- Covers the lower leg of a four-turn copper primary at 12 kV, where it passes through two earthed rings before everything is cast in resin.
- Datum: centre of the leg. The bundle is 33 mm wide and 16 mm high, and straight to 83 mm each way.
- Other wraps take over 70 mm either side of the centre. Their semiconducting skins lie on bare copper further along and overlap the ends of this wrap.
- The rings' window is 69 mm across, concentric with the leg. At least 12 mm of resin must remain all round.
- The rings are already on the leg, loose, and can be slid aside in turn.
- It must bind the turns and keep electrical stress out of any air left among them.
- Cast and cured at 140 °C. 6,000 a year.

With the rings already in place, nothing stiff can be slipped over the leg. Tape can, so I wind on half-lapped glass tape, which bears the cure and binds the four turns into one bar. The last layer is semiconducting and sits at line potential, which it takes from the neighbours' skins that overlap it. The field then starts at a smooth skin, and air trapped among the turns sees none of it.

The build is 2 mm all round, which makes the leg 37 x 20 mm. The edges come out at 2 mm radius, so the skin has no sharp corner facing the rings. Those corners reach 20.3 mm from the centre and leave 14.2 mm of resin to the window. The wrap is 140 mm long, to meet its neighbours at both ends.

The model, in OpenSCAD:

```openscad
// Primary wrap. The leg runs along x, and its centre lies AXIS_Z above the origin.

$fn = 96;

PRIMARY_TURNS = 4;
AXIS_Z = 84;
TAPES = 15;
TAPE_W = 16;
TAPE_T = 0.5;
GLASS_T = 0.5;
LOOP_WRAP_T = 2;
LEG_WRAP_L = 140;  // from one neighbouring wrap to the other
TURN_W = TAPE_W + GLASS_T;
TURN_T = TAPES * TAPE_T + GLASS_T;
BUILD = PRIMARY_TURNS / 2 * TURN_T;

// The section of the room that the four turns fill in a leg.
module primary_leg() {
    square([2 * TURN_W, BUILD], center = true);
}

translate([0, 0, AXIS_Z])
    rotate([90, 0, 90])
        linear_extrude(height = LEG_WRAP_L, center = true)
            difference() {
                offset(r = LOOP_WRAP_T) primary_leg();
                primary_leg();
            }
```
